- Role: shell of a robot's wrist joint, 90 mm across; carries reducer and motor, and joins the next link at its side.
- Datum: joint axis; z = 0 at the driven link's shoulder. That link fills z = 0 to 8.
- Reducer: 80 mm outside, seat at z = 40.5; twelve M3 on a 74 mm circle, 10 mm of thread.
- Seal 26 mm, z = 31 to 35. Bearing 32 × 7, z = 37.5 to 44.5, on a 1 mm spring.
- Stator: 60 mm, z = 50 to 60, bonded.
- Rear plate: 79 mm, seat at z = 70.1, three M4 at 34 mm radius.
- Side link: axis at z = 58.7; 80 mm spigot, 8 mm long, shoulder 57 mm out; eight radial M3. A radial 3 mm pin in the spigot, 5 mm from the shoulder and midway between two screws, clocks it.
- Board at z = 89, on three M3 standoffs at 35 mm radius, 90, 205 and 325° round from the side link; their studs end level with the rear plate's seat.
- Set screws at z = 81 and 86, 140° round from the side link, need a key from outside.
- Cap: closes the open edge on foam squeezed to 2 mm; its pillars serve as the rear plate's M4 screws.
- Sealing rings, 86.8 mm inside and 90 mm outside, cover the gaps to both links; the driven link's reaches up to z = 10.5.
- Wires run from board to side link.
- Load 79 N m; IP54.
- 9,000 a year.

Crossing cavities at 9,000 a year point to A356, gravity die cast over a sand core. The core forms reducer pocket, motor pot, wire room and side port together, without draft. Walls are about 4 mm, but 8 mm in the side port, whose inner edge stops the spigot. Seats get at least 1.5 mm of stock, the lip 3 mm and the bearing's bore 5.5 mm, and are then bored.

A 4 mm bulkhead at z = 40.5 to 44.5 parts reducer and motor. The motor pot stands inside the barrel, and wires pass between the two to the port. Below z = 54.5 this space stays solid, so the reducer's screws find full thread. Ribs carry the rear plate's screws.

The open edge slants by 21°. It clears the port by 3 mm and drops to z = 72 opposite, so a key reaches both set screws.

The port ends in a lip that slides over the spigot. Even without friction each of its eight screws carries only 79 / (0.04 × 8) = 247 N in twist, and the worst one at most twice that in bending. The outside is painted.

The part in build123d (millimetres):

```python
"""Small housing."""

import functools
import math
from collections import namedtuple
from types import SimpleNamespace
from build123d import *

WRIST_STEP = 115.7
WALL, STOCK = 4, 1.5  # cast wall and machining stock
RUN_GAP = 0.5
FIT = 0.02
LIP_SHOULDER, LIP_EDGE, SUNK = 3, 1.5, 0.2  # a spigot's stop; metal left beyond a countersink; how far its head lies under the round face
REBATE = 1.6
RING_SHOWS = 2.5
SEAL_LAND, SEAL_LAP = 2, 1.8  # this shell's land for the sealing ring at the driven link, and how far the ring lies on it at least
SEAM_RISE, BLEND = 3, 0.5  # seam above the port; width of the blend at the sides, in radii
CAP_LUG = 9
CAP_LUG_DROP = 4
CAP_LUG_STOCK = 1
GEAR_SCREWS = 12
SEAL_WIDTH = 4
SEAL_STOP = 1.5
BULKHEAD = 4
PRELOAD_GAP = 1
LEAD_ANGLE = -25
RIB = 8
PLATE = 4
PLATE_SCREW = (4, 10)
STUD_NOTCH, STUD_ROOM = 16, 1  # width and depth of the notches in the rear plate's seat that keep the standoffs' studs off it
WASHER = 1
SHIM = 0.5
DISC = 0.6
DISC_HUB = 3
ENCODER_GAP = 1.2
ENCODER_RING = 3
CHIP_HEIGHT = 1
RING_GAP = 0.5
BOARD = 1.6
LITTLE = SimpleNamespace(
    name="Small", tube=(10, 13, 12), tube_press=0.04, tube_bearing=18, bore=13.8, nose_seal=(16, 22), cam_seat=18, cam_flat=8.4, seal=(20, 26), front=(20, 32, 7), rear=(17, 26, 5), snap=(1.2, 1.75, 0.4),
    stator=60, stator_bore=43, rotor_bore=33, winding=4.5, rim=1.8, lead_notch=11,
    brake_seat=20, brake_flat=9.2, washer=27, clip=1.2, groove=0.5, clip_edge=2.9, star=1.5, star_tip=26.5, spoke=5.5, spoke_root=6, pin_at=24.5,
    plate_r=39.5, plate_screw_at=34, plate_screw_angles=(60, 180, 300), recess=28, plate_boss=33, nose_boss=19.5, hub=3.5,
    snap_edge=1, encoder_seat=16, disc=33, ring=23, set_screw_angle=140,
    board_r=39, board_flat=34, standoff=15, standoff_at=35, standoff_angles=(90, 205, 325), wire="AWG22",
    sockets={"J1": (-23.2, -13, 90), "J2": (1, 20, 270), "J3": (18.5, -10, 0), "J4": (16, 6, 90), "J6": (-16, -4.5, 90), "J7": (7.4, 29, 0)},
    ties={"J1": (-22, 11, 70, 7), "J2": (25, 14, -35, 8)})


def module(**sizes):
    """A module's sizes, with the levels of its parts stacked up from the output."""
    m = SimpleNamespace(**sizes)
    c = m.core
    m.start = m.lip + RUN_GAP
    m.land_r, m.land_top = m.r - REBATE, m.start + SEAL_LAND
    m.ring_width = m.start + SEAL_LAP
    m.tube_band = m.ring_width - RING_SHOWS
    m.gear_seat = m.lip + m.gear_length
    m.gear_face = m.lip + m.spline_width + 0.5
    m.gear_grip = m.gear_screw[1] - (m.gear_seat - m.gear_face)  # 2.7 diameters or more
    m.floor = m.gear_seat + BULKHEAD
    m.front_z = m.floor - c.front[2]
    m.preload_z = m.front_z - PRELOAD_GAP
    m.seal_z = m.preload_z - SEAL_STOP - SEAL_WIDTH
    m.cam_z = (m.lip + 5, m.lip + m.spline_width + 1)
    m.stator_z = m.floor + 1 + c.winding
    m.brake_z = m.stator_z + m.stack + c.winding
    m.spring_z = m.brake_z - m.brake_spring[1]
    m.clip_z = m.brake_z + 2 * WASHER + c.star + SHIM
    m.rear_z = m.clip_z + c.clip + c.clip_edge
    m.rear_top = m.rear_z + c.rear[2]
    m.disc_z = m.rear_top + c.snap[0] + c.snap_edge
    m.ring_z = m.disc_z + DISC_HUB + DISC + ENCODER_GAP
    m.board_z = m.ring_z + ENCODER_RING + RING_GAP + CHIP_HEIGHT
    m.board_top = m.board_z + BOARD
    m.plate_top = m.board_z - c.standoff
    m.plate_z = m.plate_top - PLATE
    m.seam_slope, m.top_slope = (math.tan(math.radians(a)) for a in (m.seam_angle, m.top_angle))
    m.seam_z = m.port_z + m.r + SEAM_RISE - m.r * m.seam_slope
    return m


SMALL = module(
    name="Small", core=LITTLE, r=45, port_z=58.7, port_x=WRIST_STEP - 58.7, crotch=2.8, lip=8, spigot=40, link_screw=(3, 8), link_screws=8, link_pin=(3, 8), band=125,
    seam_angle=21, top_angle=4, top=113, cap_taper=3.5, cap_screw_at=LITTLE.plate_screw_at, cap_screw_angles=LITTLE.plate_screw_angles, pillar=27, cap_pad=(16, 17),
    gear=17, gear_r=40, gear_length=32.5, teeth_r=22, spline_r=30, spline_width=12, roller=2.5, gear_grams=570, gear_torques=(51, 70, 143),
    gear_screw=(3, 30), gear_screw_at=37, out_screw=(3, 10), out_screw_at=26,
    stack=10, motor_torque=0.5, motor_grams=(93, 45, 54), amps=3.2, rated=24, peak=56, speed=180, brake_spring=(100, 1.5, 3))
PITCH = {2: 0.4, 3: 0.5, 4: 0.7, 5: 0.8, 6: 1, 8: 1.25}
UP = (Align.CENTER, Align.CENTER, Align.MIN)
FLIP = Rot(180, 0, 0)
QUARTER_ROUND = [1, math.sqrt(0.5), 1]  # weights that make a Bezier curve a quarter ellipse
Bore = namedtuple("Bore", "at d depth thread thread_depth pitch sink counterbore reamed", defaults=(0, 0, 0, 0, None, False))


def tapped(at, thread, length, through=False, pitch=None):
    pitch = pitch or PITCH[thread]
    return Bore(at, round(thread - pitch, 1), length + (0 if through else 2 * pitch), thread, length, pitch)


def clearance(at, thread, length, **more):
    return Bore(at, {3: 3.4, 4: 4.5, 5: 5.5, 6: 6.6}[thread], length, **more)


def evenly(count, half_step=False):
    return [(k + half_step / 2) * 360 / count for k in range(count)]


def on_face(radius, z, angles, down=False):
    return [Rot(0, 0, a) * Pos(radius, 0, z) * (FLIP if down else Location()) for a in angles]


def on_rim(radius, z, count):
    return [Rot(0, 0, a) * Pos(radius, 0, z) * Rot(0, 90, 0) for a in evenly(count, True)]


def broken(profile):
    """Corners (r, z) or (r, z, chamfer) as plain corners."""
    corners = []
    for before, corner, after in zip(profile[-1:] + profile[:-1], profile, profile[1:] + profile[:1]):
        if len(corner) == 2:
            corners.append(corner)
            continue
        for other in (before, after):
            share = corner[2] / math.dist(corner[:2], other[:2])
            corners.append(tuple(corner[i] + (other[i] - corner[i]) * share for i in (0, 1)))
    return corners


def turned(profile, cast=False):
    """In a casting the third number of a corner is a radius."""
    with BuildPart() as part:
        with BuildSketch(Plane.XZ) as section:
            with BuildLine():
                Polyline(*([corner[:2] for corner in profile] if cast else broken(profile)), close=True)
            make_face()
            for r, z, radius in (corner for corner in profile if cast and len(corner) == 3):
                fillet(section.vertices().sort_by_distance((r, z, 0))[0], radius)
        revolve(axis=Axis.Z)
    return part.part


@functools.cache
def bore_shape(d, depth, thread, thread_depth, sink, counterbore):
    mouth = (thread or d) / 2
    if counterbore:
        top = [(counterbore[0] / 2, 0.5), (counterbore[0] / 2, -counterbore[1]), (mouth, -counterbore[1])]
    else:
        top = [(sink / 2 + 0.1, 0.5), (sink / 2 + 0.1, 0.1), (mouth, mouth - sink / 2)] if sink else [(mouth, 0.5)]
    bottom = [(mouth, -thread_depth), (d / 2, -thread_depth), (d / 2, -depth)] if 0 < thread_depth < depth else [(mouth, -depth)]
    return turned([(0, 0.5), *top, *bottom, (0, -depth - 0.3 * d)])


def drilled(shape, bores):
    tools = [b.at * bore_shape(b.d, b.depth, b.thread, b.thread_depth, b.sink, b.counterbore) for b in bores]
    with BuildPart() as part:
        add(shape)
        add(tools, mode=Mode.SUBTRACT)
    return part.part


def quarter(hoops, along, across):
    """A quarter of the surface that runs from the first hoop to the last, drawn toward those between. A hoop is a centre and two half axes."""
    poles = [[c + u * along, c + u * along + v * across, c + v * across] for c, u, v in hoops]
    return Face.make_bezier_surface(poles, [QUARTER_ROUND] * len(hoops))


def tee(r, bottom, port_z, port_end, top, crotch, reach):
    """Barrel and side port of one diameter; their blend is narrow in the crotch and wide at the sides."""
    across, side, faces = Vector(0, r, 0), BLEND * r, []
    for way, end, run in ((1, top, SEAM_RISE - 1), (-1, bottom, crotch)):
        hoops = [(Vector(port_end, 0, port_z), across, Vector(0, 0, way * r)),
                 (Vector(side, 0, port_z), across, Vector(r + reach - side, 0, way * r)),
                 (Vector(0, 0, port_z), across, Vector(r, 0, way * r)),
                 (Vector(0, 0, port_z + way * side), across, Vector(r, 0, way * (r + run - side))),
                 (Vector(0, 0, end), across, Vector(r, 0, 0))]
        faces += [quarter(span, half, 1) for half in (1, -1) for span in (hoops[:2], hoops[1:4], hoops[3:])]
    for y in (r, -r):
        tip, middle, high, low = (side, y, port_z), (0, y, port_z), (0, y, port_z + side), (0, y, port_z - side)
        faces.append(Face(Wire([Edge.make_bezier(tip, middle, high), Edge.make_line(high, low), Edge.make_bezier(low, middle, tip)])))
    faces.append(Face.extrude(Edge.make_three_point_arc((0, r, bottom), (-r, 0, bottom), (0, -r, bottom)), (0, 0, top - bottom)))
    faces += [Face(Wire.make_circle(r, end)) for end in (Plane.XY.offset(bottom), Plane.XY.offset(top), Plane((port_end, 0, port_z), (0, 1, 0), (1, 0, 0)))]
    return Solid(Shell(faces)).fix()


def port(m, drop=0):
    return Pos(m.port_x, 0, m.port_z - drop) * Rot(0, 90, 0)


def link_screw_places(m, radius):
    return on_rim(radius, m.lip - LIP_EDGE - m.link_screw[0] - SUNK, m.link_screws)


def link_pin_place(m, radius):
    return Rot(0, 0, 360 / m.link_screws) * Pos(radius, 0, m.lip - m.link_pin[0]) * Rot(0, 90, 0)


def link_pin_slot(m):
    d = m.link_pin[0]
    with BuildPart() as slot:
        with Locations(link_pin_place(m, m.spigot - 1) * Pos(d / 2 + RUN_GAP, 0)):
            Box(m.lip, d + 2 * FIT, m.r - m.spigot + 1, align=(Align.MAX, Align.CENTER, Align.MIN))
    return slot.part


def lip_cut(m):
    inner, end, slot = m.spigot + FIT, m.lip + 2 * STOCK, link_pin_slot(m)
    round_lip = turned([(0, 0), (inner, 0), (inner, m.lip, 0.5), (m.land_r, m.lip), (m.land_r, 0), (m.r + 2, 0), (m.r + 2, end), (0, end)])
    with BuildPart() as cut:
        add([round_lip, slot])
    return cut.part


def countersunk(at, thread, length):
    return clearance(at, thread, length, sink=2 * thread + 2 * SUNK)


def lip_bores(m, frame=Location()):
    return [countersunk(frame * at, m.link_screw[0], m.r - m.spigot) for at in link_screw_places(m, m.land_r)]


def seam(m, lift=0):
    return Plane((0, 0, m.seam_z + lift), x_dir=(1, 0, m.seam_slope), z_dir=(-m.seam_slope, 0, 1))


def tee_blank(m, bottom, drop=0):
    skin = tee(m.r, bottom, m.port_z - drop, m.port_x + m.lip + STOCK, m.top, m.crotch, m.port_x - m.r - 0.5)
    with BuildPart() as blank:
        add(skin)
        split(bisect_by=seam(m, STOCK - drop), keep=Keep.BOTTOM)
    return blank.part


def housing_blank(m):
    return tee_blank(m, m.start - STOCK)


def cap_seats(m):
    """Where the cap's bosses stand: on steel pillars that are screwed into the ribs, or on lugs in the wall just under the seam"""
    places = on_face(m.cap_screw_at, 0, m.cap_screw_angles)
    return [at * Pos(0, 0, m.plate_top + m.pillar if m.pillar else round(m.seam_z + at.position.X * m.seam_slope - CAP_LUG_DROP)) for at in places]


def lug_bore(at, thread):
    """Spot faced and tapped through."""
    return tapped(at * Pos(0, 0, CAP_LUG_STOCK), thread, CAP_LUG + 1.5, True)._replace(counterbore=(CAP_LUG + 1, CAP_LUG_STOCK))


def lugs(places):
    """Each runs from its screw along x into the wall."""
    with BuildPart() as lug:
        with BuildSketch(Plane.XY.offset(CAP_LUG_STOCK)):
            with Locations((1.5 * CAP_LUG, 0)):
                SlotOverall(4 * CAP_LUG, CAP_LUG)
        extrude(amount=-CAP_LUG)
    return [at * lug.part for at in places]


def housing_room(m, beyond=15):
    """What the core leaves free: gear pocket, motor pot, the wire room round it and the side port"""
    c = m.core
    pot, inner, neck = c.stator / 2 + WALL, m.r - WALL, c.seal[1] / 2 - 2.5
    ledge, brim = m.gear_seat + m.gear_grip + m.gear_screw[0] + 1, m.plate_z + STOCK
    ledge_r = m.gear_screw_at - m.gear_screw[0] - 1
    trough = [(pot, m.floor, 2), (ledge_r, m.floor, 2), (ledge_r, ledge, 1)] if ledge_r - pot > 8 else [(pot, ledge, 1.6)]
    barrel = turned([(0, m.start - beyond), (m.gear_r - STOCK, m.start - beyond), (m.gear_r - STOCK, m.gear_seat - STOCK, 2), (c.nose_boss + STOCK, m.gear_seat - STOCK, 2),
                     (c.nose_boss + STOCK, m.seal_z - STOCK), (neck, m.seal_z - STOCK), (neck, m.floor + STOCK), (c.stator / 2 - c.rim - 1, m.floor + STOCK, 2),
                     (c.stator / 2 - c.rim - 1, m.stator_z + STOCK), (c.stator / 2 - STOCK, m.stator_z + 2 * STOCK), (c.stator / 2 - STOCK, brim), (pot, brim),
                     *trough, (inner, ledge), (inner, m.top + beyond), (0, m.top + beyond)], cast=True)
    cap_lugs = [] if m.pillar else lugs(cap_seats(m))
    with BuildPart() as room:
        with BuildSketch(Plane.YZ):
            with Locations((0, m.port_z)):
                Circle(m.spigot - LIP_SHOULDER)
        extrude(amount=m.port_x + m.lip + beyond)
        Cylinder(m.r, ledge, align=UP, mode=Mode.SUBTRACT)  # the gear pocket's wall stands in the port
        Cylinder(pot + 2, brim + 2, align=UP, mode=Mode.SUBTRACT)
        add(barrel)
        with BuildSketch(Plane.XY.offset(m.gear_seat)):  # ribs for the rear plate's screws
            for angle in c.plate_screw_angles:
                end = inner + RIB / 2 + 1 if math.cos(math.radians(angle)) < 0 else c.plate_screw_at + RIB / 2
                with Locations(Rot(0, 0, angle) * Pos((pot - 4 + end) / 2, 0)):
                    SlotOverall(end - pot + 4, RIB)
        extrude(amount=brim - m.gear_seat, mode=Mode.SUBTRACT)
        with Locations(Rot(0, 0, LEAD_ANGLE) * Pos(pot - 3, 0, m.stator_z + m.stack)):  # notch for the motor's leads
            Box(10, c.lead_notch, 20, align=UP)
        for lug in cap_lugs:
            add(lug, mode=Mode.SUBTRACT)
    return room.part


def housing_seats(m):
    """The machined outline along the axis, from the gear's side to the rear plate's"""
    c = m.core
    stop, top = c.seal[1] / 2 - 0.7, m.plate_z + 2 * STOCK
    return [(0, 0), (m.land_r + 10, 0), (m.land_r + 10, m.land_top), (m.land_r, m.land_top), (m.land_r, m.start),
            (m.gear_r + FIT, m.start, 0.5), (m.gear_r + FIT, m.gear_seat), (c.nose_boss, m.gear_seat), (c.nose_boss, m.seal_z),
            (c.seal[1] / 2, m.seal_z, 0.5), (c.seal[1] / 2, m.seal_z + SEAL_WIDTH), (stop, m.seal_z + SEAL_WIDTH), (stop, m.preload_z), (c.front[1] / 2, m.preload_z),
            (c.front[1] / 2, m.floor, 0.5), (c.stator / 2 - c.rim + 1, m.floor), (c.stator / 2 - c.rim + 1, m.stator_z), (c.stator / 2 + FIT, m.stator_z),
            (c.stator / 2 + FIT, m.plate_z, 0.5), (c.plate_r + 0.4, m.plate_z), (c.plate_r + 0.4, top), (0, top)]


def housing_bores(m):
    c, thread = m.core, m.gear_screw[0]
    grip = m.gear_grip + 1.5 * PITCH[thread] + 0.1
    return [*[tapped(at, thread, grip) for at in on_face(m.gear_screw_at, m.gear_seat, evenly(GEAR_SCREWS), True)],
            *[tapped(at, PLATE_SCREW[0], 7.2) for at in on_face(c.plate_screw_at, m.plate_z, c.plate_screw_angles)],
            *[lug_bore(at, 3) for at in cap_seats(m) if not m.pillar], *lip_bores(m, port(m))]


def stud_notch_places(m):
    """On each notch's floor, in the middle of its outer round end."""
    return on_face(m.core.plate_r - STUD_NOTCH / 2, m.plate_z - STUD_ROOM, m.core.standoff_angles)


m = SMALL

blank, cuts = housing_blank(m), [housing_room(m), turned(housing_seats(m)), port(m) * lip_cut(m)]
with BuildPart() as part:
    add(blank)
    split(bisect_by=seam(m), keep=Keep.BOTTOM)
    for cut in cuts:
        add(cut, mode=Mode.SUBTRACT)
    with BuildSketch(*[Plane(at) for at in stud_notch_places(m)]):
        SlotCenterPoint((-STUD_NOTCH / 2, 0), (0, 0), STUD_NOTCH)
    extrude(amount=STUD_ROOM + STOCK, mode=Mode.SUBTRACT)

result = drilled(part.part, housing_bores(m))
```
